Six hundred a year of a hand-worked latch, one on each side of a drone's hopper. It keeps the hopper from lifting out, but must not carry its weight, because load cells weigh it from below.

The latch lies on the flat top of a beam 25 mm wide. Two M5 thumb screws stand in the beam, 60 mm apart along it and 9.5 mm from its inner edge. The hopper's wall is 5 mm beyond that edge.

In the wall is a groove 10 mm deep. At its floor it is 80 mm long, centred between the screws, and it runs from 2 mm below the beam's top to 9 mm above it. The moulded wall may stand up to 3 mm further in than drawn.

The screws stay in the beam while the latch is worked. If the aircraft drops suddenly, a full hopper lifts each latch with 340 N. Fertiliser and water reach everything here.

A flat plate sliding under the two thumb screws is enough: loosen, push, tighten. I cut it from 3 mm stainless 304, which stands fertiliser and needs no bending.

The tip reaches 21.5 mm from the screws' line, so it enters the groove by 7 mm and leaves 3 mm to its floor. The plate has 2 mm below it and 6 mm above, so it touches nothing while the hopper is being weighed.

Two slots, 5.5 mm wide with 13 mm of travel, let it draw back 10 mm. The tip then clears the hopper's wall by 3 mm. They also let it go 3 mm further in, for a narrow moulding. On a hopper as drawn that brings the tip against the groove's floor, so there the latch is drawn back 3 mm before the screws are tightened.

The front corners taper toward the tip, to find the groove. The hopper lifts the tip, so the screws hold the plate down, and it bends at their line. Beside the slots, 71 mm of its width carry the load there. With 340 N at the tip, 21.5 mm out, that sees about 69 MPa, and 78 MPa with the latch 3 mm further in.

304 yields at about 210 MPa, 2.7 times as much. That is why I leave the middle whole: a 14 × 44 mm window would save 14 g, but only 27 mm would then carry the load, at up to 206 MPa, with nothing in hand.

CAD program (CadQuery, mm):

```python
"""Payload latch."""

import cadquery as cq

LATCH_AT = (20, 80)
LATCH_L = 21.5
LATCH_TIP = 7
LATCH_SLOT = (-10, 3)  # a latch draws back 10 to free the hopper, and goes in 3 further to a narrow one
SIDES = (-1, 1)


def doubled(half): return [*half, *((x, -y) for x, y in reversed(half))]


span = (LATCH_AT[1] - LATCH_AT[0]) / 2
latch = (
    cq.Workplane("XY")
    .polyline(doubled([(12, span + 11), (-13, span + 11), (-LATCH_L, span + LATCH_TIP)]))
    .close()
    .extrude(3)
    .edges("|Z")
    .fillet(1.5)
    .faces(">Z")
    .workplane(origin=(0, 0, 3))
    .pushPoints([(sum(LATCH_SLOT) / 2, side * span) for side in SIDES])
    .slot2D(LATCH_SLOT[1] - LATCH_SLOT[0] + 5.5, 5.5)  # between them the plate stays whole, since it bends there
    .cutThruAll()
)

result = latch
```
